The last shaft of a sealed servo takes 4.41 N·m at stall from a pinion and passes it to a horn, which also pulls 184 N sideways. It turns endlessly, and its top end gets wet.

Heights are from the underside of its gear. The ten-tooth pinion (module 0.5, shift +0.45) runs 10.55 mm away and drives at 3.2:1 over 4.4 mm of face. On the pinion's axis also turn a 15 mm wheel from −2.75 to −1.75, a 4.8 mm pinion up to −0.15, and a 14.4 mm wheel from 4.65 to 7.25. Bearings are 5 mm bore from −7 to −3 and 6 mm bore from 7.4 to 12.4. A 6 × 1 mm O-ring seals just above, up to 13.8. The horn has 25 teeth, 5.9 mm across, and an M3 screw, and ends at 17.3. A 3 × 3 mm magnet goes in the lower end, read from below by a chip whose top is at −10.1, 1 mm under the magnet. Build 10,000 a year.

One piece of 16MnCr5 avoids a torque joint between gear and shaft. It is turned, the 32-tooth gear hobbed and the spline shaped, then case-hardened and ground. The wet end is nickel plated. The seal land is ground to 5.96 mm, so that the 6 mm bearing still slides over the plating.

Neighbours set the collars. The 15 mm wheel comes within 3.07 mm of the axis, so the lower collar is 5.8 mm across. Above the gear the collar is undercut to 5.8 mm as well, which keeps its fillet off the upper wheel's teeth; higher up it grows to 6.5 mm. The gear's lower edge passes over the 4.8 mm pinion, and a 0.4 mm chamfer gives it room when the shaft floats.

The weakest section is the 5.3 mm neck under the spline, round the M3 thread: 168 MPa in shear at stall. The magnet's seat is only 1.2 mm deep, so most of the magnet stands clear of the steel.

The model, in build123d:

```python
"""Output shaft, about the z axis. The gear's underside, from which the brief measures, is at z = 25.3."""

from math import acos, copysign, cos, pi, radians, sin, tan
from build123d import *

LEAD_IN = 0.3
LEAD_IN_ANGLE = 30
FLARE = LEAD_IN * tan(radians(LEAD_IN_ANGLE))
STAGES = {1: (0.3, 8, 49, 1), 2: (0.3, 13, 44, 1.3), 3: (0.3, 10, 47, 2.6), 4: (0.5, 10, 32, 4.4)}
PRESSURE_ANGLE = 20
SHIFTS = {1: (0.55, -0.55), 2: (0.6, -0.6), 3: (0.5, -0.5), 4: (0.45, -0.35)}  # pinion, wheel
TIP_RELIEF = {1: (0.13, 0), 2: (0.06, 0), 3: (0.08, 0), 4: (0.1, 0.05)}  # off the diameter, so that each tip keeps a land
THINNING = {1: 0.02, 2: 0.015, 3: 0.01, 4: 0.01}  # of each tooth, for backlash
WHEEL_Z = {1: 22.55, 2: 23.75, 3: 29.95, 4: 25.3}  # underside of each stage's wheel
DECK_TOP = 22.3
CEILING = 32.9
UPPER_BEARING, LOWER_BEARING = (6, 15, 5), (5, 13, 4)  # 696 and 695: bore, outside, width
UPPER_BEARING_Z = CEILING - 0.2
UPPER_BEARING_TOP = UPPER_BEARING_Z + UPPER_BEARING[2]
JOURNAL_PLAY = 0.006
END_FLOAT = 0.1
GLAND_L = 1.4
SEAL_LAND_D, SEAL_LAND_FROM, SEAL_LAND_TO = 5.96, UPPER_BEARING_TOP + 0.1, UPPER_BEARING_TOP + GLAND_L  # 5.98 with its nickel, so that the bearing slides over it
SHAFT_FOOT, SHAFT_TIP, LOWER_COLLAR_D, UPPER_COLLAR_D, COLLAR_R = 18, 42.6, 5.8, 6.5, 0.5
UNDERCUT_D, UNDERCUT_L, UNDERCUT_ANGLE = LOWER_COLLAR_D, 1, 30  # over the gear, it keeps the collar's fillet clear of the third wheel's teeth
UNDERCUT_TOP = WHEEL_Z[4] + STAGES[4][3] + UNDERCUT_L
UNDERCUT_RUN_OUT = UNDERCUT_TOP + (UPPER_COLLAR_D - UNDERCUT_D) / 2 / tan(radians(UNDERCUT_ANGLE))
GEAR_CHAMFER = 0.4  # on the gear's lower edge, which passes over the 4.8 mm pinion's teeth
SPLINE_TEETH, SPLINE_D, SPLINE_ROOT, SPLINE_L = 25, 5.9, 5.4, 3  # the 25T servo spline, with M3 for the horn's screw
SPLINE_GAP_R = 0.36  # the gaps are round, as the generating cutter leaves them; the horn's vees bear on the outer flanks
SPLINE_CHAMFER, SPLINE_NECK_D = 0.3, 5.3  # the cutter ends in a neck, whose far side leads the O-ring on to the seal land
HORN_SCREW = 3
HORN_THREAD = 6
HORN_DRILLED = 7
MAGNET_SEAT = 3.1
MAGNET_DEPTH = 1.2


def level(z):
    return Plane.XY.offset(z)


def polar(r, angle):
    return r * cos(angle), r * sin(angle)


def tip_d(stage, wheel):
    module, *teeth, _ = STAGES[stage]
    return module * (teeth[wheel] + 2 + 2 * SHIFTS[stage][wheel]) - TIP_RELIEF[stage][wheel]


def half_tooth(r, stage, teeth, shift):
    """Half the angle that an involute tooth takes up at radius r."""
    module, a = STAGES[stage][0], radians(PRESSURE_ANGLE)
    b = acos(min(1, module * teeth / 2 * cos(a) / r))
    return (pi / 2 + 2 * shift * tan(a) - THINNING[stage] / module) / teeth + tan(a) - a - tan(b) + b


def toothed(stage, teeth, shift, tip):
    """An involute outline, with a tooth on +x."""
    module = STAGES[stage][0]
    root, top = module * (teeth / 2 - 1.25 + shift), tip / 2
    foot = max(root, module * teeth / 2 * cos(radians(PRESSURE_ANGLE)))
    flank = [(r, half_tooth(r, stage, teeth, shift)) for r in (foot + (top - foot) * f for f in (0, 0.15, 0.4, 0.7, 1))]
    pitch, heel, edges = 2 * pi / teeth, flank[0][1], []
    for at in (k * pitch for k in range(teeth)):
        for side in (-1, 1):
            edges.append(Edge.make_spline([Vector(polar(r, at + side * half)) for r, half in flank]))
            if foot > root:
                edges.append(Edge.make_line(polar(root, at + side * heel), polar(foot, at + side * heel)))
        edges.append(Edge.make_three_point_arc(*(polar(top, at + side * flank[-1][1]) for side in (-1, 0, 1))))
        edges.append(Edge.make_three_point_arc(*(polar(root, at + turn) for turn in (heel, pitch / 2, pitch - heel))))
    return Face(Wire(edges))


def stage_outline(stage, wheel):
    return toothed(stage, STAGES[stage][1 + wheel], SHIFTS[stage][wheel], tip_d(stage, wheel))


def turned(profile):
    """The half section (radius, z) of a round piece, ready to revolve."""
    return Face(Wire.make_polygon([(r, 0, z) for r, z in profile]))


def blind_hole(d, depth, core):
    """A tapped hole from z = 0 up: the thread, then the tap drill and its point."""
    thread, drilled = depth
    return turned([(0, 0), (d / 2, 0), (d / 2, thread), (core / 2, thread), (core / 2, drilled), (0, drilled + 0.18 * core)])


def seat(d, mouth, floor):
    """The room of a round seat and its lead-in, between two heights."""
    with BuildPart() as room:
        revolve(turned([(0, mouth), (d / 2 + FLARE, mouth), (d / 2, mouth + copysign(LEAD_IN, floor - mouth)), (d / 2, floor), (0, floor)]), Axis.Z)
    return room.part


def shaft_profile():
    lower, upper, land = (LOWER_BEARING[0] - JOURNAL_PLAY) / 2, (UPPER_BEARING[0] - JOURNAL_PLAY) / 2, SEAL_LAND_D / 2
    shoulder, neck = UPPER_BEARING_Z - END_FLOAT, SHAFT_TIP - SPLINE_L
    return [(0, SHAFT_FOOT), (lower - LEAD_IN, SHAFT_FOOT), (lower, SHAFT_FOOT + LEAD_IN), (lower, DECK_TOP), (LOWER_COLLAR_D / 2, DECK_TOP),
            (UNDERCUT_D / 2, UNDERCUT_TOP), (UPPER_COLLAR_D / 2, UNDERCUT_RUN_OUT), (UPPER_COLLAR_D / 2, shoulder), (upper, shoulder),
            (upper, SEAL_LAND_FROM - LEAD_IN), (land, SEAL_LAND_FROM), (land, SEAL_LAND_TO), (SPLINE_NECK_D / 2, neck), (SPLINE_D / 2, neck + SPLINE_CHAMFER),
            (SPLINE_D / 2, SHAFT_TIP - SPLINE_CHAMFER), (SPLINE_NECK_D / 2, SHAFT_TIP), (0, SHAFT_TIP)]


with BuildPart() as shaft:
    revolve(turned(shaft_profile()), Axis.Z)
    with BuildSketch(level(SHAFT_TIP)):
        with PolarLocations(SPLINE_ROOT / 2 + SPLINE_GAP_R, SPLINE_TEETH):
            Circle(SPLINE_GAP_R)
    extrude(amount=-SPLINE_L, mode=Mode.SUBTRACT)
    extrude(level(WHEEL_Z[4]) * stage_outline(4, True), STAGES[4][3], dir=(0, 0, 1))
    at_gear = shaft.edges().filter_by(GeomType.CIRCLE).filter_by_position(Axis.Z, WHEEL_Z[4] - 0.01, WHEEL_Z[4] + STAGES[4][3] + 0.01)
    fillet(at_gear.filter_by(lambda e: e.is_closed), COLLAR_R)
    tip = tip_d(4, True) / 2
    revolve(turned([(tip - GEAR_CHAMFER, WHEEL_Z[4]), (tip + GEAR_CHAMFER, WHEEL_Z[4]), (tip + GEAR_CHAMFER, WHEEL_Z[4] + 2 * GEAR_CHAMFER)]), Axis.Z, mode=Mode.SUBTRACT)
    add(seat(MAGNET_SEAT, SHAFT_FOOT, SHAFT_FOOT + MAGNET_DEPTH), mode=Mode.SUBTRACT)
    tapped = revolve(blind_hole(HORN_SCREW, (HORN_THREAD, HORN_DRILLED), 2.5), Axis.Z, mode=Mode.PRIVATE)
    with Locations(Location((0, 0, SHAFT_TIP), (180, 0, 0))):
        add(tapped, mode=Mode.SUBTRACT)

result = shaft.part
```
